The rear of a welding robot's joint needs a removable cover over its drive electronics. The housing is a round barrel, 154 mm outside and 145 mm inside, cut off at 12° from square; a foam gasket 3 mm thick lies on that slanted face and should be squeezed to 2 mm. Three standoffs with M3 threads 3.5 mm deep, evenly spaced on a 58 mm circle with one toward the barrel's shortest side, end in one plane square to the barrel's axis, 8.6 mm behind the point where the slanted face crosses that axis, and leads reach about 1 mm further back; there is spatter and dust about, people may brush against the arm, and 60 covers are needed each year.

The rim is slanted but the screws pull along the barrel, so three posts of two lengths stand inside a tilted shell. Printing PA12 from powder makes that in one piece, without draft or a tool for 60 a year. The cap is then painted.

The shell is 2.5 mm thick and 25 mm deep from the housing's face, with a 16 mm radius round its back so that it has no hard edge. Its rim starts 2 mm behind the housing. The posts meet the standoffs there, so they, and not the fitter's hand, set the gasket's squeeze.

A thin lip, 143.4 mm across, enters the barrel by 3 mm and centres the cap with 0.8 mm to spare all round.

Each post is 9 mm in diameter with a 6 mm recess for the screw's head. The head bears on a 2 mm floor with a 3.4 mm hole. Short screws, M3 x 5, therefore do for all three posts, and their heads lie below the surface.

The part in CadQuery (millimetres):

```python
"""Large cap. The housing's slanted face crosses the barrel's axis at z = -117; +z points into the housing, and the barrel is shortest at -x."""

import math
import cadquery as cq

barrel, back, slant = 154, -117, 12
cap, cap_r = 25, 16
wall_z = -82
width, brake = 7, 16
CAST_WALL = 4.5
POST_PCD = 58
POST_ANGLE = 60
BOARD_T, BOARD_POST, CAP_POST = 1.6, 12, 5
CAP_WALL = 2.5
CAP_LIP = 3
GASKET_GAP = 2
CLEAR = {3: 3.4}

brake_z = wall_z - width - 2
post_z = brake_z - brake
board_z = post_z - BOARD_POST
seat = board_z - BOARD_T - CAP_POST
lip = barrel / 2 - CAST_WALL - 0.8


def back_of(further=0):
    """The housing's slanted rear face, or a plane further back; its z points into the housing."""
    a = math.radians(slant)
    return cq.Plane(
        origin=(0, 0, back - further),
        xDir=(math.cos(a), 0, -math.sin(a)),
        normal=(math.sin(a), 0, math.cos(a)),
    )


def slab(rear, front):
    """The space between two slanted planes, given by their distances behind the housing's face along the axis."""
    thickness = (rear - front) * math.cos(math.radians(slant))
    return cq.Workplane(back_of(rear)).rect(2 * barrel, 2 * barrel).extrude(thickness)


def slanted_slice(radius, rear, front):
    """A round bar along the barrel's axis, cut off by two slanted planes."""
    bar = cq.Workplane("XY", origin=(0, 0, back)).circle(radius).extrude(barrel / 2, both=True)
    return bar.intersect(slab(rear, front))


def cap_body(inset, front):
    """A slanted slice of the barrel with a rounded back, from the plane that lies front behind the housing's face."""
    return (
        slanted_slice(barrel / 2 - inset, cap - inset, front)
        .edges("%ELLIPSE").edges("<Z")
        .fillet(cap_r - inset)
    )


def posts(diameter, z, length):
    """Round bars down from z at the places of the screws."""
    return (
        cq.Workplane("XY", origin=(0, 0, z))
        .polarArray(POST_PCD / 2, POST_ANGLE, 360, 3)
        .circle(diameter / 2)
        .extrude(-length)
    )


body = cap_body(0, GASKET_GAP).cut(cap_body(CAP_WALL, GASKET_GAP + 2))

# the lip that centres it
body = body.union(slanted_slice(lip, GASKET_GAP + 1, -CAP_LIP))
body = body.cut(slanted_slice(lip - 1.5, GASKET_GAP + 3, -CAP_LIP - 1))

# screw posts
body = body.union(posts(9, seat, cap + 20).intersect(slab(cap - 1, -cap)))
body = body.cut(posts(CLEAR[3], seat, 2))
body = body.cut(posts(6, seat - 2, cap + 20))

result = body
```
